Four thrusters drive an underwater vehicle. This piece is the outside of each nozzle, holds the thruster to the vehicle, and guides the water behind the hub. z runs with the jet from the inlet, in mm.

- The motor unit, with the nozzle's throat, is pushed in from the inlet. It seats on four lands, every 90°, whose outer radius is 46 at z = 0 and tapers inward by 1° over 12 mm. Each has a radial pilot hole of 2.3 mm at z = 8. The throat's lip has an outer radius of 45.7 and is 2.4 long. Behind its lip the throat has an outer radius of 42.2 and ends at z = 34.
- The propeller's hub, 40 across, ends at z = 37 and turns. Two screw heads stand 1.65 mm behind it, within a radius of 13.
- The vehicle's wing is a flat sheet 52 from the axis, with four 3.4 mm holes on a 19 mm square centred at z = 27. It slopes at 45° and lies above the thruster. On two thrusters the jet runs level, along the wing; on the other two it runs up the slope.
- Thrust: 49 N, either way.
- It floods, and must trap neither air nor sand.
- 240 a year.

At 240 a year a mould pays. Polycarbonate is tough enough for knocks on steel and concrete. A mould wants thin, even walls, so this is a shell of about 3 mm that thins to 1.5 at the outlet. Its mouth has the lands' 1° taper, which seats the motor unit without play. Four faired bosses let the countersunk screws lie flush.

Behind a plain mouth, the hollow between throat and shell would trap sand. Grains up to 1.6 mm enter by the slot behind the throat, but the shell narrows there and holds them back, and the seam at the lip is only 0.3 mm wide. So the mouth has six notches, 5 mm wide, 1.5 deep and 6 long, at 80°, 135°, 170°, 190°, 225° and 280° round from the pad, which widen the seam there to 1.8 mm. The first and the last clear the sand that the lands at 90° and 270° stop on its way down. The inlet's core forms them. They leave 1.4 mm of wall, and their long corners are rounded, since polycarbonate cracks from sharp ones.

The pad is a 28 mm square rim with four bosses, formed by a slide. Each side of the rim has a gap of 13 mm in its middle, down to the shell or the screw's boss. A gap aft alone wouldn't clear it: where the jet runs up the slope it lies at the top, and sand and water would stay in; where the jet runs level it lies at mid-height, and air would stay above it and sand below. The gaps reach the pad's own bosses; at 10 mm, ledges of about 1 mm beside these would still hold sand. Thrust acts 52 mm from the pad, which makes 2.5 N m, or a pull of 67 N on each of two screws. Heat-set inserts take that better than threads in plastic.

Behind the hub a hollow, pointed tail cone closes the flow. It starts 1 mm behind the propeller's hub, whose screw heads turn in its open front, stands on four struts about 3 mm thick, set between the screws, and has a vent in its tip.

CAD program (build123d, mm):

```python
"""Duct. The outer skin of the nozzle with its pad, and the hollow tail cone on four struts."""

import math
from typing import NamedTuple
from build123d import *

SIDES = (1, -1)  # both ways from a middle
DRILL_POINT = 0.3  # height of a 118 degree point over the drill's diameter
DRAFT = 1
DUCT_L, DUCT_R, DUCT_THROAT, DUCT_MOUTH, DUCT_LIP_R, ARM_Z, STRUT_Z = 44, 49, 39, 46, 2.4, 8, 39
DUCT_OUTSIDE = [(DUCT_R, ARM_Z), (48.3, 22), (45.3, DUCT_L)]
DUCT_INSIDE, DUCT_EXIT, SEAT_L = [(42.6, STRUT_Z), (44.6, 26)], 43.8, 12  # the taper of its mouth seats the motor base
PAD_X, PAD_Z, PAD_PITCH, PAD_W = 52, 27, 19, 28  # four M3 on a 19 mm square
PAD_WALL, PAD_BOSS_D, PAD_DRAIN_W, INSERT_D, INSERT_DEPTHS = 2.2, 8, 13, 4, {-1: 5.6, 1: 7.6}
NOTCH_W, NOTCH_DEPTH, NOTCH_L, NOTCH_R, NOTCH_ANGLES = 5, 1.5, 6, 1, (80, 135, 170, 190, 225, 280)  # they let sand out through the mouth, beside and between the lands
HUB_D = 40
HUB_WALL = 2.2
TAIL_FROM = 38
TAIL_TIP = 67
STRUT_ROWS = [(HUB_D / 2, 41.5, 3, 7, 3), (42.6, STRUT_Z, 3.5, 4.2, 2.8)]
ARM_SCREW_R = 49.8
TAPPING_CLEAR = 3.2
TAPPING_HEAD = 5.5
BOSS_PLAN, BOSS_PROFILE = [(5, 2, 2), (5.5, ARM_Z), (4, 32)], [(46.5, 2), (49.7, 2, 1.5), (ARM_SCREW_R, ARM_Z), (49.6, 15, 10), (46.5, 32)]  # round each screw that holds the motor unit, faired into the duct
VENT_D = 1.5


class Bore(NamedTuple):
    """A drilled hole. tap: its thread, to tap_depth (through, if 0). sink: diameter of a 90 degree countersink."""
    at: tuple
    along: tuple
    d: float
    depth: float
    tap: float = 0
    tap_depth: float = 0
    sink: float = 0
    reamed: bool = False


def bored(holes):
    """The room that these holes take."""
    rooms = []
    for h in holes:
        wide = h.tap or h.d
        mouth = [(h.sink, -1), (h.sink, 0), (wide, (h.sink - wide) / 2)] if h.sink else [(wide, -1)]
        end = [(wide, h.tap_depth), (h.d, h.tap_depth), (h.d, h.depth)] if h.tap_depth else [(wide, h.depth)]
        room = Solid.revolve(half_section([(0, -1), *mouth, *end, (0, h.depth + DRILL_POINT * h.d)]), 360, Axis.Z)
        rooms.append(room.moved(Plane(h.at, z_dir=h.along).location))
    return rooms


def outline(points):
    """A face through corners (x, y) or (x, y, radius)."""
    corners = []
    for before, (x, y, *radius), after in zip([points[-1], *points], points, [*points[1:], points[0]]):
        at = Vector(x, y)
        back, on = (Vector(*before[:2]) - at).normalized(), (Vector(*after[:2]) - at).normalized()
        half = math.radians(back.get_angle(on)) / 2
        r = radius[0] if radius else 0
        corners.append((at + back * (r / math.tan(half)), at + (back + on).normalized() * (r / math.sin(half) - r), at + on * (r / math.tan(half))) if r else (at, None, at))
    edges = []
    for (start, crest, end), following in zip(corners, [*corners[1:], corners[0]]):
        if crest is not None:
            edges.append(Edge.make_three_point_arc(start, crest, end))
        if (following[0] - end).length > 1e-6:
            edges.append(Edge.make_line(end, following[0]))
    face = Face(Wire(edges))
    return face if face.normal_at().Z > 0 else -face


def both_sides(half):
    """The corners of a symmetric outline, from those at positive x."""
    return [*half, *[(-x, *rest) for x, *rest in reversed(half)]]


def half_section(points):
    """Half the section of a round piece, through (diameter, z)."""
    return Plane.XZ * outline([(d / 2, *rest) for d, *rest in points])


def polar(r, angle):
    return r * math.cos(math.radians(angle)), r * math.sin(math.radians(angle))


def facing(at, way, x_dir=None):
    return Plane(at, x_dir=x_dir, z_dir=way).location


PAD_CORNERS = [(a * PAD_PITCH / 2, b * PAD_PITCH / 2) for a in SIDES for b in SIDES]


def turned(outside, inside=()):
    """The half section between an outer and an inner profile, both listed with z rising."""
    return half_section([*outside, *reversed(inside or [(0, outside[0][1]), (0, outside[-1][1])])])


def radial(d, z, angles):
    """Mouth and direction of holes toward the axis."""
    return [((*polar(d / 2, angle), z), (*[round(v, 6) for v in polar(-1, angle)], 0)) for angle in angles]


def slope(length, angle=DRAFT):
    """What a drafted face gains over this length."""
    return length * math.tan(math.radians(angle))


def foil(r, z, nose, tail, thick):
    """The section of a strut at radius r along x."""
    halves = [(nose, -1), (tail, 1)]
    return Wire([Edge.make_ellipse(length, thick / 2, Plane((r, 0, z), x_dir=(0, 0, way), z_dir=(1, 0, 0)), -90, 90) for length, way in halves])


def vane(rows):
    """It reaches 1.5 into the hub and into the ring."""
    (root, *first), (tip, *last) = rows[0], rows[-1]
    return Solid.make_loft([foil(*row) for row in [(root - 1.5, *first), *rows, (tip + 1.5, *last)]], ruled=True)


def ogive(start, tip, shoulder, wall=0.0):
    """Half the section of a pointed fairing, or of its hollow inside this wall."""
    way, r, knee = math.copysign(1, tip - start), HUB_D / 2 - wall, start + math.copysign(shoulder, tip - start)
    end = tip - way * 1.2 * wall
    with BuildSketch(Plane.XZ) as section:
        with BuildLine():
            Polyline((VENT_D, end), (0, end), (0, start), (r, start), (r - slope(shoulder), knee))
            ThreePointArc((r - slope(shoulder), knee), (r * 0.7, knee + (end - knee) * 0.54), (VENT_D, end))
        make_face()
    return section.sketch


def around(solid, count, start=0):
    return [solid.rotate(Axis.Z, start + 360 * k / count) for k in range(count)]


def peg(d, at, way, length, angle=DRAFT):
    """A drafted boss or core pin, d across at this point and growing along its way."""
    return Solid.make_cone(d / 2, d / 2 + slope(length, angle), length, Plane(at, z_dir=way))


def seat(z):
    """A point on the taper of the duct's mouth."""
    return DUCT_MOUTH - slope(z), z


def section_duct_wall():
    with BuildSketch(Plane.XZ) as section:
        with BuildLine():
            FilletPolyline(seat(0), (DUCT_R - slope(ARM_Z), 0), DUCT_OUTSIDE[0], radius=DUCT_LIP_R)
            ThreePointArc(*DUCT_OUTSIDE)
            Polyline(DUCT_OUTSIDE[-1], (DUCT_EXIT, DUCT_L), DUCT_INSIDE[0])
            ThreePointArc(*DUCT_INSIDE, seat(SEAT_L))
            Line(seat(SEAT_L), seat(0))
        make_face()
    return section.sketch


def duct_pad():
    """Four bosses in the corners of a rim that is open on each side, so that it drains whichever way it lies; a slide forms it."""
    corner, height, face = (PAD_W - PAD_PITCH) / 2, PAD_X - DUCT_THROAT, Plane.YZ.offset(PAD_X).shift_origin((PAD_X, 0, PAD_Z))
    with BuildPart() as pad:
        with BuildSketch(face):
            RectangleRounded(PAD_W, PAD_W, corner)
        extrude(amount=-height, taper=-DRAFT)
        with BuildSketch(face):
            RectangleRounded(PAD_W - 2 * PAD_WALL, PAD_W - 2 * PAD_WALL, corner - PAD_WALL)
        extrude(amount=-height, taper=DRAFT, mode=Mode.SUBTRACT)
        with BuildSketch(face), PolarLocations(PAD_W / 2, 4):
            Rectangle(4 * PAD_WALL, PAD_DRAIN_W)
        extrude(amount=-height, taper=DRAFT, mode=Mode.SUBTRACT)
        add([peg(PAD_BOSS_D, (PAD_X, a, PAD_Z + b), (-1, 0, 0), height) for a, b in PAD_CORNERS])
        revolve(Plane.XZ * outline([(0, 0), *[(r - 1, z) for r, z in DUCT_OUTSIDE], (0, DUCT_L)]), Axis.Z, mode=Mode.SUBTRACT)
    return pad.solids()  # four corners, which the duct's wall joins


ARM_SCREW_HOLES = [Bore(at, way, TAPPING_CLEAR, ARM_SCREW_R - DUCT_MOUTH + 1, sink=TAPPING_HEAD + 0.3) for at, way in radial(2 * ARM_SCREW_R, ARM_Z, range(0, 360, 90))]
TAIL_SHOULDER = STRUT_ROWS[0][1] - TAIL_FROM
drilled = True

with BuildPart() as boss:
    extrude(Plane.YZ * outline(both_sides(BOSS_PLAN)), PAD_X)
    revolve(Plane.YZ * outline([*BOSS_PROFILE, (45, 30)]), Axis.Z, mode=Mode.INTERSECT)
with BuildPart() as duct:
    revolve(section_duct_wall(), Axis.Z)
    add(around(boss.solid(), 4))
    add(duct_pad())
    revolve(ogive(TAIL_FROM + TAIL_SHOULDER, TAIL_TIP, 1), Axis.Z)
    revolve(turned([(HUB_D - 2 * slope(TAIL_SHOULDER), TAIL_FROM), (HUB_D, TAIL_FROM + TAIL_SHOULDER)]), Axis.Z)
    add(around(vane(STRUT_ROWS), 4, 45))
    revolve(ogive(TAIL_FROM, TAIL_TIP, TAIL_SHOULDER + 0.5, HUB_WALL), Axis.Z, mode=Mode.SUBTRACT)
    Cylinder(VENT_D / 2, 2 * TAIL_TIP, mode=Mode.SUBTRACT)
    with BuildSketch():
        for angle in NOTCH_ANGLES:
            with Locations(polar(DUCT_MOUTH, angle)):
                RectangleRounded(2 * NOTCH_DEPTH, NOTCH_W, NOTCH_R, rotation=angle)
    extrude(amount=NOTCH_L, taper=DRAFT, mode=Mode.SUBTRACT)
    for a, b in PAD_CORNERS:  # for heat-set inserts
        with Locations(facing((PAD_X, a, PAD_Z + b), (1, 0, 0))):
            Cylinder(INSERT_D / 2, 2 * INSERT_DEPTHS[math.copysign(1, b)], mode=Mode.SUBTRACT)
    if drilled:
        add(bored(ARM_SCREW_HOLES), mode=Mode.SUBTRACT)

result = duct.part
```
